This part closes the front of a stepper motor, carries its front bearing and bolts it to the machine. We need 5,000 a year. Depths are from the mounting face.

- Machine: 110 mm square face, four M8 socket-head screws (8.5 mm holes) on an 88.9 mm square, pilot 55.52 mm, 0/-0.05, in a recess 2 mm deep.
- Bearing 20 x 52 x 15, front at 6 mm; 554 N radial, 80 N thrust rearward; a spring at the motor's rear presses it forward with 80 to 215 N. It is pressed on the shaft from the front, by its inner ring (30 mm outside).
- Stator stack, front at 22 mm, honed bore 64.2 mm. The bearing must be centred on that bore within about 0.02 mm. The 64 mm rotor starts at 26 mm.
- End turns from 35 mm off the axis out to an octagon 49.5 mm to its flats, one flat upward; 9.8 mm high.
- Four M5 tie screws, 50 and 32 mm from the centre lines, every quarter turn; heads 9.5 x 3.7 mm, seated at 4 mm.

It passes 24 N m, holds a 9.5 kg motor, and must conduct earth to the stack.

At 5,000 a year a die casting in A380 beats milling from solid. The die parts at the back of the 12 mm flange, and only working faces are machined.

The bearing seat, 52.02 mm, and a 64.19 mm spigot that enters the stator's bore by 3 mm are turned together, which centres the bearing. The pilot is then turned with the bell held in that seat, so the two run true. A 47 mm opening leaves a 2.5 mm lip in front of the bearing and lets a press tool reach its inner ring. A circlip groove behind the bearing takes thrust the other way.

Behind the flange the corners are cut back to 36.5 mm from the centre lines, which clears the M8 heads. The floor is 5 mm thick, with eight ribs 4 mm high from hub to wall; they stay 3.2 mm clear of the end turns. Open pockets sink the tie screws' heads 0.3 mm below the face. The turned rim stays bare for earth.

CAD program (build123d, mm):

```python
"""Front bell. z = 0 in the mounting face, +z toward the shaft's tip, so depths are negative z; +y is up."""

from collections import namedtuple
from math import cos, radians, sin, tan
from build123d import *

FRAME = 110
HALF = FRAME / 2
FRONT_LEN = 22
EAR, EAR_R, RELIEF_R = 36.5, 4, 9  # the corner reliefs, which clear the mounting bolts
TIE_X, TIE_Y = 50, 32  # tie screws, repeated every quarter turn
TIE_CLEAR = 5.5
LEAD_IN = 0.5
FLANGE_T, FLANGE_R, FLANGE_EDGE = 12, 5, 0.3
MOUNT_PITCH, MOUNT_D = 88.9, 8.5
PILOT_D, PILOT_H = 55.5, 1.5  # the NEMA 42 pilot: 2.186 in = 55.52, 0/-0.05
UNDERCUT_D, UNDERCUT_DEPTH, UNDERCUT_R = 63, 0.2, 0.2  # sinks the radius at the pilot's root, and runs out into the face
OPENING_D = 47
POCKET_W, POCKET_DEPTH, POCKET_R, POCKET_ROOT_R = 13.5, 4, 1.5, 0.6
DRAFT_OUT, DRAFT_IN, DRAFT_SEAT = 1.2, 2.5, 1.5
STOCK, SEAT_STOCK = 0.5, 0.3  # on faces and in bores that are machined
ROOM, ROOM_R, ROOT_R = 51, 3, 1.5  # the octagonal room for the end turns, to its flats
FRONT_FLOOR = 5
RIB_W, RIB_H, CORE_R = 3, 4, 0.8  # CORE_R: the rounding at a core's end
EAR_CORE_W, EAR_CORE_RUN, EAR_CORE_FLOOR = 5.4, 3.6, 4.5  # lightens the free ears
FRONT_SPIGOT_H = 3
SPIGOT_PLAY = 0.01
SPIGOT_LEAD = 0.3
SPIGOT_RELIEF = 0.5  # keeps the corner's radius off the stack
FRONT_SEAT_PLAY = 0.02
Bearing = namedtuple("Bearing", "bore shoulder rim outside width ball balls")
FRONT_BEARING = Bearing(20, 30, 45, 52, 15, 9.5, 7)  # 6304-2Z C3, behind a lip
FRONT_BEARING_AT = 6
CLIP_AT = FRONT_BEARING_AT + FRONT_BEARING.width
CLIP_GROOVE_D = 55
CLIP_GROOVE_W = 2.15
FLUTE_OFF, FLUTE_W, FLUTE_DEPTH, FLUTE_R = 22, 7, 0.7, 10
POLES = 8
SECTOR = 360 / POLES
ROTOR_D, AIR_GAP = 64, 0.1
BORE_D = ROTOR_D + 2 * AIR_GAP
SHOE_ROOT = 36.2
SPIGOT_D = BORE_D - SPIGOT_PLAY
HUB_D = BORE_D + 2 * STOCK
FRONT_SEAT_D = FRONT_BEARING.outside + FRONT_SEAT_PLAY
LINER_T = 0.5
COIL_IN = SHOE_ROOT + LINER_T
CHEEK_T = 1.5  # the plastic wall on the inside of the end turns; its inner face is CHEEK_IN off the axis
CHEEK_IN = COIL_IN - CHEEK_T


def polar(radius, angle):
    return radius * cos(radians(angle)), radius * sin(radians(angle))


def turned(corners, angle):
    """Corners (x, y, radius) turned about the axis."""
    c, s = polar(1, angle)
    return [(x * c - y * s, x * s + y * c, r) for x, y, r in corners]


def outline(corners):
    """The face within corners (x, y, radius)."""
    with BuildSketch() as sketch:
        with BuildLine():
            FilletPolyline([c[:2] for c in corners], radius=[c[2] for c in corners], close=True)
        make_face()
    face = sketch.face()
    return face if face.normal_at().Z > 0 else -face


def revolved(profile):
    """The solid of a profile (radius, z) about z."""
    with BuildPart() as body:
        with BuildSketch(Plane.XZ) as section:
            Polygon(*profile, align=None)
        revolve(section.sketch, Axis.Z)
    return body.part


def slope(angle):
    return tan(radians(angle))


def core_pin(d, mouth, end, draft=DRAFT_IN, blind=False):
    """A cored hole, d across at its mouth and narrowing toward its end, which is rounded if the hole is blind."""
    with BuildPart() as pin:
        add(revolved([(0, mouth), (d / 2, mouth), (d / 2 - abs(end - mouth) * slope(draft), end), (0, end)]))
        if blind:
            fillet(pin.edges().filter_by_position(Axis.Z, end, end).filter_by(GeomType.CIRCLE), CORE_R)
    return pin.part


def quarters(x, y):
    return [c[:2] for k in range(4) for c in turned([(x, y, 0)], 90 * k)]


TIE_PLACES = quarters(TIE_X, TIE_Y)
MOUNT_PLACES = quarters(MOUNT_PITCH / 2, MOUNT_PITCH / 2)


def frame_corners(fluted=False):
    """The outline that the stack and the bells share."""
    flute = [(HALF, -FLUTE_W / 2, 0), (HALF - FLUTE_DEPTH, 0, FLUTE_R), (HALF, FLUTE_W / 2, 0)]
    flutes = [(x, y + off, r) for off in (-FLUTE_OFF, FLUTE_OFF) for x, y, r in flute] if fluted else []
    side = [(HALF, -EAR, EAR_R), *flutes, (HALF, EAR, EAR_R), (EAR, EAR, RELIEF_R)]
    return [c for k in range(4) for c in turned(side, 90 * k)]


def octagon(flat, radius):
    return [c for k in range(POLES) for c in turned([(flat, flat * slope(SECTOR / 2), radius)], SECTOR * k)]


def coil_room(mouth, floor, spigot_h):
    """The room between a bell's wall and its hub."""
    way, depth = (1 if floor > mouth else -1), abs(floor - mouth)
    with BuildPart() as room:
        extrude(Pos(Z=mouth) * outline(octagon(ROOM, ROOM_R)), depth, dir=(0, 0, way), taper=DRAFT_IN)
        add(core_pin(HUB_D, mouth - way * spigot_h, floor, -DRAFT_IN), mode=Mode.SUBTRACT)
        fillet(room.faces().sort_by(Axis.Z)[-1 if way > 0 else 0].edges(), ROOT_R)
    return room.part


def ear_cores(mouth, floor, count):
    """Oblong pockets in the ears that carry no screw, anticlockwise from the top one."""
    with BuildPart() as cores:
        with BuildSketch(Plane.XY.offset(mouth)), PolarLocations(0, count, angular_range=90 * count), Locations((TIE_Y, TIE_X - EAR_CORE_RUN / 2)):
            SlotCenterToCenter(EAR_CORE_RUN, EAR_CORE_W, rotation=90)
        extrude(amount=abs(floor - mouth), dir=(0, 0, 1 if floor > mouth else -1), taper=DRAFT_IN)
        fillet(cores.edges().group_by(Axis.Z)[-1 if floor > mouth else 0], CORE_R)
    return cores.part


def hub_cut(face, way, spigot_h, seat_d, seat_floor):
    """What the lathe takes from a bell's inner side: its face, the spigot and the bearing's seat."""
    tip, over, spigot, seat = face + way * spigot_h, face + way * (spigot_h + 2 * STOCK), SPIGOT_D / 2, seat_d / 2
    shoulder = face - way * SPIGOT_RELIEF
    return revolved([
        (0, over), (FRAME, over), (FRAME, face), (CHEEK_IN, face), (CHEEK_IN, shoulder), (spigot, shoulder), (spigot, tip - way * SPIGOT_LEAD), (spigot - SPIGOT_LEAD, tip),
        (seat + LEAD_IN, tip), (seat, tip - way * LEAD_IN), (seat, seat_floor), (0, seat_floor)])


def relief_root():
    """The radius between the flange's back and the wall of one corner relief."""
    end, reach = HALF - EAR_R, 1.2 * CORE_R
    with BuildPart() as root:
        with BuildLine(Plane.XY.offset(-FLANGE_T)) as path:
            FilletPolyline((end, EAR), (EAR, EAR), (EAR, end), radius=RELIEF_R)
        with BuildSketch(Plane.YZ.offset(end)) as section, Locations((EAR, -FLANGE_T)):
            Rectangle(2 * reach, 2 * reach)
            with Locations((reach - 0.1, 0.1 - reach)):
                Circle(reach, mode=Mode.SUBTRACT)
        sweep(section.sketch, path.wire())
    return root.part


def head_pocket():
    """The pocket for a tie screw's head, which flares open to the flange's edge."""
    half, flare = POCKET_W / 2, HALF - 1
    with BuildPart() as pocket:
        with BuildSketch(Plane.XY.offset(STOCK)), Locations((0, TIE_Y)):
            add(outline([(TIE_X, -half, 0), (flare, -half, POCKET_R), (flare + half, -2 * half, POCKET_R), (flare + 2 * half, -2 * half, POCKET_R),
                         (flare + 2 * half, 2 * half, POCKET_R), (flare + half, 2 * half, POCKET_R), (flare, half, POCKET_R), (TIE_X, half, 0)]))
            with Locations((TIE_X, 0)):
                Circle(half)
        extrude(amount=-POCKET_DEPTH - STOCK, taper=2 * DRAFT_IN)
        fillet(pocket.edges().group_by(Axis.Z)[0], POCKET_ROOT_R)
    return pocket.part


def front_casting():
    """The front bell as cast. The die parts at the flange's back."""
    rim, tip, lip = -FRONT_LEN - STOCK, -FRONT_LEN - FRONT_SPIGOT_H - STOCK, -FRONT_BEARING_AT - STOCK
    with BuildPart() as bell:
        with BuildSketch(Plane.XY.offset(-FLANGE_T)):
            RectangleRounded(FRAME, FRAME, FLANGE_R)
        extrude(amount=FLANGE_T + STOCK, taper=DRAFT_OUT)
        extrude(Pos(Z=-FLANGE_T) * outline(frame_corners()), -FLANGE_T - rim, dir=(0, 0, -1), taper=DRAFT_OUT)
        with PolarLocations(0, 4):
            add(relief_root())
        add(core_pin(PILOT_D + 2 * STOCK, PILOT_H + STOCK, STOCK, -DRAFT_IN))
        add(core_pin(HUB_D, tip, rim, -DRAFT_IN))
        add(coil_room(rim, -FRONT_FLOOR, FRONT_SPIGOT_H), mode=Mode.SUBTRACT)
        # Ribs from the hub to the wall, under the end turns
        crest, foot = RIB_W / 2 - RIB_H * slope(2 * DRAFT_IN), RIB_W / 2 + 2 * CORE_R
        flank = [(foot, 1, 0), (foot, 0, 0), (RIB_W / 2, 0, CORE_R), (crest, -RIB_H, CORE_R)]
        section = Plane.YZ.offset(SPIGOT_D / 2) * Pos(Y=-FRONT_FLOOR) * outline([*flank, *((-y, z, r) for y, z, r in reversed(flank))])
        with PolarLocations(0, POLES):
            add(Solid.extrude(section, (ROOM - SPIGOT_D / 2, 0, 0)))
        with PolarLocations(0, 4):
            add(head_pocket(), mode=Mode.SUBTRACT)
        # Cored holes
        add(core_pin(FRONT_SEAT_D - 2 * SEAT_STOCK, tip, lip, DRAFT_SEAT, blind=True), mode=Mode.SUBTRACT)
        add(core_pin(OPENING_D - 2 * SEAT_STOCK, PILOT_H + STOCK, lip), mode=Mode.SUBTRACT)
        with Locations(*MOUNT_PLACES):
            add(core_pin(MOUNT_D - SEAT_STOCK, STOCK, -FLANGE_T, 2), mode=Mode.SUBTRACT)
        with Locations(*TIE_PLACES):
            add(core_pin(TIE_CLEAR - 2 * SEAT_STOCK, rim, -FLANGE_T), mode=Mode.SUBTRACT)
            add(core_pin(TIE_CLEAR - 2 * SEAT_STOCK, -POCKET_DEPTH, -FLANGE_T), mode=Mode.SUBTRACT)
        add(ear_cores(rim, -EAR_CORE_FLOOR, 4), mode=Mode.SUBTRACT)
    return bell.part


def flange_burr():
    """What the chamfer takes from the edge of the mounting face."""
    lean = FLANGE_T * slope(DRAFT_OUT) - FLANGE_EDGE
    with BuildPart() as burr:
        Box(2 * FRAME, 2 * FRAME, 2 * FLANGE_EDGE, align=(Align.CENTER, Align.CENTER, Align.MAX))
        with BuildSketch(Plane.XY.offset(-2 * FLANGE_EDGE)):
            RectangleRounded(FRAME - 2 * lean, FRAME - 2 * lean, FLANGE_R - lean)
        extrude(amount=3 * FLANGE_EDGE, taper=45, mode=Mode.SUBTRACT)
    return burr.part


pilot, over = PILOT_D / 2, PILOT_H + 2 * STOCK
with BuildPart() as bell:
    add(front_casting())
    add(hub_cut(-FRONT_LEN, -1, FRONT_SPIGOT_H, FRONT_SEAT_D, -FRONT_BEARING_AT), mode=Mode.SUBTRACT)
    with BuildSketch(Plane.XY.offset(-CLIP_AT)):
        Circle(CLIP_GROOVE_D / 2)
    extrude(amount=-CLIP_GROOVE_W, mode=Mode.SUBTRACT)
    # Mounting face, undercut, pilot and the opening in front of the bearing
    with BuildSketch(Plane.XZ):
        add(outline([
            (0, over, 0), (FRAME, over, 0), (FRAME, 0, 0), (UNDERCUT_D / 2, 0, 0), (pilot, -UNDERCUT_DEPTH, UNDERCUT_R),
            (pilot, PILOT_H - LEAD_IN, 0), (pilot - LEAD_IN, PILOT_H, 0), (OPENING_D / 2 + SPIGOT_LEAD, PILOT_H, 0),
            (OPENING_D / 2, PILOT_H - SPIGOT_LEAD, 0), (OPENING_D / 2, -FLANGE_T, 0), (0, -FLANGE_T, 0)]))
    revolve(axis=Axis.Z, mode=Mode.SUBTRACT)
    add(flange_burr(), mode=Mode.SUBTRACT)
    with Locations(*MOUNT_PLACES):
        CounterSinkHole(MOUNT_D / 2, MOUNT_D / 2 + LEAD_IN, depth=FLANGE_T + 1, counter_sink_angle=90)
    with Locations(*TIE_PLACES):
        Hole(TIE_CLEAR / 2, FRONT_LEN + 1)

result = bell.part
```
